Design the cross shaft that joins both track units of a small robot to its body.

All positions are distances from the machine's middle, the same on both sides:
- the body's lugs, 80 to 88 mm, with a tube of 17 mm bore between them;
- the track unit's two side plates, 140 to 144 mm and 196 to 200 mm.

Spacers fill the gaps, so the stack is solid from end to end. The shaft must clamp it from outside, so that the units can't work loose. Bores in lugs, plates and spacers will be made to suit the shaft.

Worst load: 500 N on one side, when one track hangs over a threshold. The shaft goes in from the side after the frame is painted. It may end no farther than 230 mm from the middle. The air is damp. We build 40 machines a year.

If the spacers gave no help, 500 N in the middle of the track unit would act 82 mm outside the lug: 41 N m. A 16 mm shaft then sees 41,000 / 402 = 102 MPa, well within what C45 bears, and it still passes the 17 mm tube.

Bright bar is used at its drawn diameter, so only the ends are turned. Each end has an M12 stud, 21 mm long. The 16 mm part stops at 199 mm, one millimetre inside the plate's outer face. Without that step back, the nut would tighten against the shaft's shoulder and leave the stack loose.

The stud leaves 20 mm beyond the plate, enough for a 3 mm washer and a 14.4 mm lock nut. The whole shaft is 440 mm long. Chamfers at the shoulders and stud tips help it through the bores, and zinc plating protects it.

The model, in build123d:

```python
"""Pivot shaft."""

from functools import cache
from build123d import *

SIDES = (-1, 1)  # left, right
LEAD_IN = 0.5  # chamfer of seats and spigots
TRACK_X = 170
PLATE_T = 4
PLATE_GAP = 52
PLATE_OUT = TRACK_X + PLATE_GAP / 2 + PLATE_T
PIVOT_D = 16
PIVOT_HALF = PLATE_OUT - 1
PIVOT_THREAD = 12
PIVOT_STUD = 21
PIVOT_TIP = 1.25


def rims(part, *wanted):
    """The round edges about z at each (diameter, height)."""
    rounds = part.edges().filter_by(GeomType.CIRCLE)
    return [e for e in rounds for d, z in wanted if abs(2 * e.radius - d) < 1e-4 and (e.arc_center - Vector(0, 0, z)).length < 1e-4]


def steps(*rings):
    """Half the section of a round piece, from rings (bore, outside, from z, to z)."""
    with BuildSketch(Plane.XZ) as sketch:
        for inside, outside, low, high in rings:
            with Locations((inside / 2, low)):
                Rectangle((outside - inside) / 2, high - low, align=(Align.MIN, Align.MIN))
    return sketch.sketch


@cache
def make_pivot_shaft():
    end = PIVOT_HALF + PIVOT_STUD
    with BuildPart() as shaft:
        revolve(steps((0, PIVOT_THREAD, -end, end), (0, PIVOT_D, -PIVOT_HALF, PIVOT_HALF)), Axis.Z)
        chamfer(rims(shaft, *[(PIVOT_THREAD, s * end) for s in SIDES]), PIVOT_TIP)
        chamfer(rims(shaft, *[(PIVOT_D, s * PIVOT_HALF) for s in SIDES]), LEAD_IN)
    return shaft.part


result = make_pivot_shaft()
```
